Four sensors tell the manipulator that it has reached the glass, and each needs a mount on the suction frame: 48 a year. The sensor is a threaded barrel, M18x1, with a hexagon of 24 mm across flats that tightens against the mount's rear. It points at the glass, square to the frame.

Its axis is 78 mm to the side of the centreline of a steel beam 89 mm wide. The mount goes on the beam's flat rear face and is welded there. The beam's long edges are rounded to a radius of 6.35 mm. The only load is the push of a sprung plunger and a pull on the cable.

The sensor's axis is 33.5 mm outside the beam's edge, so a flat tab can bridge the gap with no bend. I laser-cut it from 6.35 mm mild steel, 80 x 44 mm with 6 mm corners.

The hole is tapped M18x1. Six turns of fine thread hold the barrel, and its hexagon locks it. On three sides 13 mm of steel is left around the thread, and the hexagon has a full face to bear on.

On the fourth side the tab runs 58 mm from the sensor's axis, which puts 24 mm of it over the beam: 6 mm over the rounded edge and 18 mm on the flat. That is enough for a weld around three edges, well away from the thread.

The model, in build123d:

```python
"""Sensor tab. The origin is on the sensor's axis, in the face that meets the beam; the beam lies toward +x, and the sensor's hexagon sits on the top face."""

import math
from collections import namedtuple
from build123d import *

Z = Vector(0, 0, 1)
UP = (Align.CENTER, Align.CENTER, Align.MIN)
Holes = namedtuple("Holes", "kind d spots depth along pitch")
COARSE = {3: 0.5, 4: 0.7, 5: 0.8, 6: 1, 8: 1.25, 10: 1.5, 12: 1.75, 14: 2, 16: 2}
SUNK_HEAD = 13.44  # ISO 10642 M6
DRILL_POINT = math.tan(math.radians(31))


def holes(kind, d, spots, depth, along=-Z, pitch=None):
    """kind: through, sunk (through and countersunk), blind, flat (a counterbore), reamed, tapped or tapped blind."""
    return Holes(kind, d, [tuple(p) for p in spots], depth, tuple(along), pitch or COARSE.get(d))


T6 = 6.35
SENSOR_TAB_HOLES = [holes("tapped", 18, [(0, 0, T6)], T6, pitch=1)]


def tap_drill(row):
    """Diameter and depth of the core hole of a blind thread."""
    return round(row.d - row.pitch + 0.001, 1), row.depth + 3 * row.pitch


def drill(*rows):
    for row in rows:
        mouths = [Plane(spot, z_dir=row.along) for spot in row.spots]
        with Locations(*mouths):
            Cylinder(row.d / 2, row.depth, align=UP, mode=Mode.SUBTRACT)
            if row.kind == "sunk":
                Cone(SUNK_HEAD / 2, 0, SUNK_HEAD / 2, align=UP, mode=Mode.SUBTRACT)
            if row.kind in ("blind", "reamed", "tapped blind"):
                d, depth = tap_drill(row) if row.kind == "tapped blind" else (row.d, row.depth)
                Cylinder(d / 2, depth, align=UP, mode=Mode.SUBTRACT)
                with Locations((0, 0, depth)):
                    Cone(d / 2, 0, d / 2 * DRILL_POINT, align=UP, mode=Mode.SUBTRACT)


def block(w, h, start, end, radius=0, centre=(0, 0), mode=Mode.ADD, plane=Plane.XY):
    with BuildSketch() as section, Locations(centre):
        RectangleRounded(w, h, radius) if radius else Rectangle(w, h)
    extrude(plane.offset(start) * section.sketch, end - start, mode=mode)


with BuildPart() as tab:
    block(80, 44, 0, T6, 6, (18, 0))
    drill(*SENSOR_TAB_HOLES)

result = tab.part
```
